Wires pass through the middle of a robot joint, inside a motor shaft that spins at 3,030 rpm. Your part shields them. It turns with the joint's output and carries the magnetic ring that reads the output's angle at the far end.

Measured from the output face, inward positive:
- The output flange has a 17 mm bore from −10.5 to 0.5. Two M3 threads point at the axis at −7.5, 66° apart.
- The motor shaft's bore is 19 mm, from 1 to 104.
- The encoder ring has a 17 mm bore, from 105 to 107.3, and is bonded on.
- A 17 × 23 × 4 ball bearing steadies the end, from 110.4 to 114.4.

Six loose wires, some 5 mm across as a bundle, twist inside by up to 175° either way. The angle reading must never slip. 600 a year.

The space between wires and spinning shaft is a thin ring, so I start from ground precision tube, 18 mm outside and 14 mm inside. It leaves 0.5 mm to the shaft and plenty of room for the wires to twist. Stainless 304 needs no coating that could flake, and is only weakly magnetic beside the encoder.

The tube is sawn and both ends are turned to 16.98 mm, a close sliding fit in the flange and the bearing. The remaining 18 mm length forms two shoulders. The one at 0.5 mm sets the depth in the flange, and the one at 105 mm seats the encoder ring. Overall length is 124.9 mm.

Two flats, 0.4 mm deep, are milled under the M3 screws. A screw on a plain round could creep, but on a flat it holds the angle. Both bore ends are chamfered by 0.5 mm to spare the wires.

The part in FreeCAD (millimetres):

```python
"""Large cable tube."""

import FreeCAD as App
import Part
from FreeCAD import Vector

BOARD_T = 1.6
LEAD_IN = 0.5
TUBE_HUB_H, TUBE_FLAT, TUBE_SCREW_ANGLES = 5.5, 0.4, (147, 213)  # the cable tube's hold in the output flange
CLOSE_FIT = 0.02
NOSE_Z = 0.5
BRIDGE_LIP = 0.8

# z runs from the housing's output face to its cap
web_z = -5
motor_z = 41
stator = (76, 46, 24)
winding = 4
tube_d = 18
tube_bore = 14
tube_bearing = (17, 23, 4)
shield_t = 8
posts = (23, 6)

stack_z = motor_z + 1 + winding
stack_top = stack_z + stator[2]
rear_z = stack_top + winding + 1
cup_top = rear_z + 2
shield_top = cup_top + shield_t
tube_z = web_z - TUBE_HUB_H
read_z = shield_top + posts[0]
shaft_top = read_z - 4
bridge_z = read_z + BOARD_T
tube_top = bridge_z + BRIDGE_LIP + tube_bearing[2]

Z = Vector(0, 0, 1)


def outline(profile):
    """Corners of a turned profile given as (diameter, z) or (diameter, z, chamfer)."""
    spots, out = [Vector(p[0] / 2, 0, p[1]) for p in profile], []
    for k, (p, here) in enumerate(zip(profile, spots)):
        sides = (spots[k - 1], spots[(k + 1) % len(spots)])
        out += [here + (s - here).normalize() * p[2] for s in sides] if len(p) > 2 else [here]
    return out


def turned(profile):
    """Revolves a profile about the z axis."""
    points = outline(profile)
    section = Part.Face(Part.makePolygon(points + points[:1]))
    return section.revolve(Vector(0, 0, 0), Z, 360)


def cable_tube_profile():
    """Its lower shoulder sets its depth in the output flange and bears no load; the upper one carries the output encoder's ring, under a ball bearing"""
    seat, ring_z = tube_bearing[0] - CLOSE_FIT, shaft_top + 1
    return [(tube_bore, tube_z, LEAD_IN), (seat, tube_z, 0.3), (seat, NOSE_Z), (tube_d, NOSE_Z),
            (tube_d, ring_z), (seat, ring_z), (seat, tube_top, 0.3), (tube_bore, tube_top, LEAD_IN)]


def tube_flats():
    """A set screw bears on each, so the output encoder's zero can't slip"""
    r = (tube_bearing[0] - CLOSE_FIT) / 2 - TUBE_FLAT
    screw_z = web_z - 2.5
    flat = Part.makeBox(1, tube_d, 2 * (screw_z - tube_z), Vector(r, -tube_d / 2, tube_z))
    return [flat.rotated(Vector(0, 0, 0), Z, a) for a in TUBE_SCREW_ANGLES]


# the seam of the turned faces lies in the first flat, so it doesn't split the lower chamfer
tube = turned(cable_tube_profile()).rotated(Vector(0, 0, 0), Z, TUBE_SCREW_ANGLES[0])
for flat in tube_flats():
    tube = tube.cut(flat)

result = tube
Part.show(result)
```
